Two of these tie the track units of a 600 kg tracked carrier to its frame. At each end a track unit offers a solid steel spigot, 43 mm square and 105 mm long, with 3 mm corner radii. It starts at the unit's face, 440 mm from the vehicle's middle, points inward, and has upright holes for M10 bolts 35 and 80 mm from that face. A weld runs round the spigot's root. Frame rails 50 mm high are welded to the member, centred 315 mm each side of the middle. The member must pass between wheels 65 mm apart. Each end carries up to 4.7 kN upward and 4.2 kN fore and aft, acting 465 mm from the middle. It works in mud; 100 a year.

The member has to be a beam and a socket at once, so I use square tube and let the spigots slide inside it. A 50 x 50 x 3.2 section has a 43.6 mm bore. That gives the spigot 0.6 mm of play, enough to push a heavy unit in by hand, but only if the bore is clear. The seam inside ordinary welded tube can stand higher than 0.6 mm and stop the spigot, so the tube must be ordered with its inner seam removed. The tolerances on wall and outside can use up the play too, so I try a spigot 99 mm deep in both ends before the member is welded in, and use only tube that takes it. The outside leaves at least 7 mm to the wheel on each side.

The worst section is just inboard of the rail, where the lever is the full 150 mm from the load to the rail's centre. 4.7 kN gives at most 84 MPa and 4.2 kN at most 75, together about 160 in S235. At the inner bolt hole the lever is shorter, and the stress is lower in spite of the hole.

I saw it to 868 mm, which stops each end 6 mm short of the track unit's face and clears the weld. Four 11 mm holes go through both walls, 360 and 405 mm each side of the middle. They are drilled in a jig, so that any track unit fits.

The part in build123d (millimetres):

```python
"""Cross member."""

from build123d import *

BOTH = (-1, 1)
TUBE, TUBE_WALL, TUBE_R = 40, 2.5, 4
TRACK_Y = 465
BOX = 50
BOX_R = 5
MEMBER_WALL = 3.2  # each cross member is the socket for two spigots
WELD_ROOM = 6
MEMBER_L = 2 * (TRACK_Y - BOX / 2 - WELD_ROOM)
SPIGOT_HOLES = (35, 80)
CLEAR = {3: 3.4, 4: 4.5, 5: 5.5, 6: 6.6, 8: 9, 10: 11, 12: 13.5}


def tube(length, size=TUBE, wall=TUBE_WALL, radius=TUBE_R):
    """Hollow section along X, about its middle."""
    with BuildPart() as piece:
        with BuildSketch(Plane.YZ):
            RectangleRounded(size, size, radius)
            RectangleRounded(size - 2 * wall, size - 2 * wall, radius - wall, mode=Mode.SUBTRACT)
        extrude(amount=length / 2, both=True)
    return piece.part


SPIGOT_SCREW_Y = [side * (TRACK_Y - BOX / 2 - hole) for side in BOTH for hole in SPIGOT_HOLES]

with BuildPart() as member:
    add(tube(MEMBER_L, BOX, MEMBER_WALL, BOX_R))
    with Locations(*[(y, 0, BOX / 2) for y in SPIGOT_SCREW_Y]):
        Hole(CLEAR[10] / 2, BOX)

result = member.part
```
